The shaft of a servo motor, 10,000 a year. Datum: machine face, z = 0, rearward positive.
- Customer's hub: 1:10 taper, 16 mm at z = -18, down to z = -46; Woodruff key 5 x 6.5 at z = -32; M10 x 1.25 to the tip at z = -58.
- Seal lip: 24 mm, z = -4.5 to 2.5.
- Bearings: 25 mm bore at z = 8 to 23, held both ways; 20 mm bore at z = 206 to 220, pressed on from behind.
- Rotor core, slid on hot from behind: end plates of 31 mm bore at z = 36 to 42 and 30 mm bore at z = 157 to 163. A 5 mm key in the front plate, 90 degrees from the Woodruff key. Between them magnetic sheets, 33 mm bore, which must not touch steel.
- Encoder coupling: a 4 mm tongue, 5.8 high, in the Woodruff key's plane; shaft end at z = 226.5.
- Loads: 686 N across, anywhere on the taper; 18 N m; 2,000 rpm.

Where the taper flares out, at z = -15, the shaft is 16.3 mm across. With the pull at the taper's small end it bends with 686 x 31 = 21 N m, which is 50 MPa, and torque adds 21 MPa of shear. The key seat bends about as hard. C45 bar is strong enough, turned and then ground between centres on taper, seal track and seats.

The core's seats are 31.05 and 30.05 mm, so both plates shrink on and the front one passes the rear seat freely. A 35 mm collar at z = 31 to 36 stops it. Between the seats the shaft drops to 29 mm, leaving 2 mm of air inside the sheets.

The front bearing stops on the step at z = 23, with a groove for a snap ring in front. The coupling's slot is 4 mm wide and 6 deep. It is milled in one set-up with the key seats, so that the angles agree.

CAD program (FreeCAD, mm):

```python
"""Shaft."""

import FreeCAD as App
import Part
from FreeCAD import Vector
from math import radians, sqrt, tan

LEAD_IN = 0.5
SHEET_T, SHEETS = 0.5, 230
STACK_FRONT = 42
STACK_L = SHEETS * SHEET_T
STACK_REAR = STACK_FRONT + STACK_L
SEAL_BORE = 24
FRONT_BEARING, FRONT_BEARING_Z = (25, 52, 15), 8  # 6205
FRONT_SHOULDER_Z = FRONT_BEARING_Z + FRONT_BEARING[2]
FRONT_SHAFT_RING = (23.9, 1.2, 1.3, 3, 4.4)  # DIN 471 25 x 1.2
REAR_BEARING, REAR_BEARING_Z = (20, 47, 14), 206  # 6204
REAR_BEARING_END = REAR_BEARING_Z + REAR_BEARING[2]
PLATE_T = 6
PLATE_SHRINK = 0.05
FRONT_PLATE_BORE, REAR_PLATE_BORE = 31, 30  # stepped: the front plate passes the rear seat freely
ROTOR_KEY, ROTOR_KEY_L, ROTOR_KEY_CLEAR = 5, 12, 0.5  # DIN 6885 A 5 x 5 x 12; it ends short of the first sheet, so that the core stops on the collar
ROTOR_KEY_Z = STACK_FRONT - ROTOR_KEY_CLEAR - ROTOR_KEY_L / 2
ROTOR_KEY_FLOOR = FRONT_PLATE_BORE / 2 - 3
SHAFT_OUT = 58
THREAD_L = 12
THREAD_D = 10
TAPER_D, TAPER_L, TAPER = 16, 28, 1 / 10
TAPER_START = THREAD_L - SHAFT_OUT
TAPER_END = TAPER_START + TAPER_L
FLARE_START, FLARE_END, FLARE_R = -15, -5.5, 18
RELIEF_D, RELIEF_W = 8.2, 2.5
KEY_W = 5
KEY_D = 16
KEY_Z = -32
KEY_DEPTH = 4.5
KEY_FLOOR = (TAPER_D + (KEY_Z - TAPER_END) * TAPER) / 2 - KEY_DEPTH
JOURNAL_FIT, JOURNAL_FRONT = 0.01, 4  # k5
FRONT_SEAT_D, REAR_SEAT_D = FRONT_PLATE_BORE + PLATE_SHRINK, REAR_PLATE_BORE + PLATE_SHRINK
WAIST_D, COLLAR_D, COLLAR_L, REAR_NECK_D = 29, 35, 5, 26
TAIL_D, TAIL_END = 18, 226.5
CENTRE_D = 4
TONGUE = 4
DRIVE_SLOT_DEPTH = 6


def slope(degrees):
    return tan(radians(degrees))


def section(*corners):
    """Points of a half section from (radius, z) corners, to be revolved about Z."""
    return [Vector(0, -radius, z) for radius, z in corners]


def shaft_front():
    """(radius, z) from the tip to the flare, and from the flare to the collar."""
    thread, journal, seat, collar = THREAD_D / 2, (FRONT_BEARING[0] + JOURNAL_FIT) / 2, FRONT_SEAT_D / 2, COLLAR_D / 2
    small, collar_z = (TAPER_D - TAPER_L * TAPER) / 2, STACK_FRONT - PLATE_T - COLLAR_L
    nose = [(thread - 1, -SHAFT_OUT), (thread, 1 - SHAFT_OUT), (thread, TAPER_START), (small, TAPER_START),
            (small + (FLARE_START - TAPER_START) * TAPER / 2, FLARE_START)]
    rest = [(SEAL_BORE / 2 - LEAD_IN, FLARE_END), (SEAL_BORE / 2, FLARE_END + 1), (SEAL_BORE / 2, JOURNAL_FRONT), (journal, JOURNAL_FRONT + 1),
            (journal, FRONT_SHOULDER_Z), (seat, FRONT_SHOULDER_Z), (seat, collar_z - collar + seat), (collar, collar_z)]
    return nose, rest


def shaft_rear():
    """(radius, z) from the slotted tail to the collar"""
    tail, journal, neck, waist = TAIL_D / 2, (REAR_BEARING[0] + JOURNAL_FIT) / 2, REAR_NECK_D / 2, WAIST_D / 2
    rear, front, seat_end = REAR_SEAT_D / 2, FRONT_SEAT_D / 2, STACK_REAR + PLATE_T - LEAD_IN
    return [(tail - LEAD_IN, TAIL_END), (tail, TAIL_END - LEAD_IN), (tail, REAR_BEARING_END + 2), (journal, REAR_BEARING_END),
            (journal, REAR_BEARING_Z), (neck, REAR_BEARING_Z), (neck, seat_end + 6), (rear, seat_end), (rear, STACK_REAR - 2), (waist, STACK_REAR - 4),
            (waist, STACK_FRONT + 4), (front, STACK_FRONT), (front, STACK_FRONT - PLATE_T), (COLLAR_D / 2, STACK_FRONT - PLATE_T)]


def flare_middle(start, end):
    """(radius, z) halfway along the hollow flare."""
    dr, dz = end[0] - start[0], end[1] - start[1]
    chord = sqrt(dr ** 2 + dz ** 2)
    sagitta = FLARE_R - sqrt(FLARE_R ** 2 - (chord / 2) ** 2)
    return (start[0] + end[0]) / 2 - dz / chord * sagitta, (start[1] + end[1]) / 2 + dr / chord * sagitta


nose, rest = shaft_front()
groove, _, groove_w = FRONT_SHAFT_RING[:3]
centre = CENTRE_D / 2
outline = Part.makePolygon(section(*rest, *shaft_rear()[::-1], (centre, TAIL_END), (0, TAIL_END - centre / slope(30)),
                                   (0, centre / slope(30) - SHAFT_OUT), (centre, -SHAFT_OUT), *nose))
flare = Part.Arc(*section(nose[-1], flare_middle(nose[-1], rest[0]), rest[0])).toShape()
profile = Part.Face(Part.Wire(outline.Edges + [flare]))
shaft = profile.revolve(Vector(0, 0, 0), Vector(0, 0, 1), 360)

for d, end, width in ((RELIEF_D, TAPER_START, RELIEF_W), (groove, FRONT_BEARING_Z, groove_w)):
    base = Vector(0, 0, end - width)
    ring = Part.makeCylinder(COLLAR_D, width, base).cut(Part.makeCylinder(d / 2, width, base))
    shaft = shaft.cut(ring)
shaft = shaft.removeSplitter()

# Woodruff key seat and the coupling's slot, in one plane
shaft = shaft.cut(Part.makeCylinder(KEY_D / 2, KEY_W, Vector(-KEY_W / 2, KEY_FLOOR + KEY_D / 2, KEY_Z), Vector(1, 0, 0)))
shaft = shaft.cut(Part.makeBox(TONGUE, 2 * TAIL_D, DRIVE_SLOT_DEPTH, Vector(-TONGUE / 2, -TAIL_D, TAIL_END - DRIVE_SLOT_DEPTH)))

# Keyway for the front end plate, which clocks the poles to that slot
x, r = ROTOR_KEY_FLOOR, ROTOR_KEY / 2
low, high = ROTOR_KEY_Z - ROTOR_KEY_L / 2 + r, ROTOR_KEY_Z + ROTOR_KEY_L / 2 - r
keyway = Part.Wire([
    Part.LineSegment(Vector(x, r, low), Vector(x, r, high)).toShape(),
    Part.Arc(Vector(x, r, high), Vector(x, 0, high + r), Vector(x, -r, high)).toShape(),
    Part.LineSegment(Vector(x, -r, high), Vector(x, -r, low)).toShape(),
    Part.Arc(Vector(x, -r, low), Vector(x, 0, low - r), Vector(x, r, low)).toShape(),
])
shaft = shaft.cut(Part.Face(keyway).extrude(Vector(COLLAR_D / 2, 0, 0)))

result = shaft
Part.show(result)
```
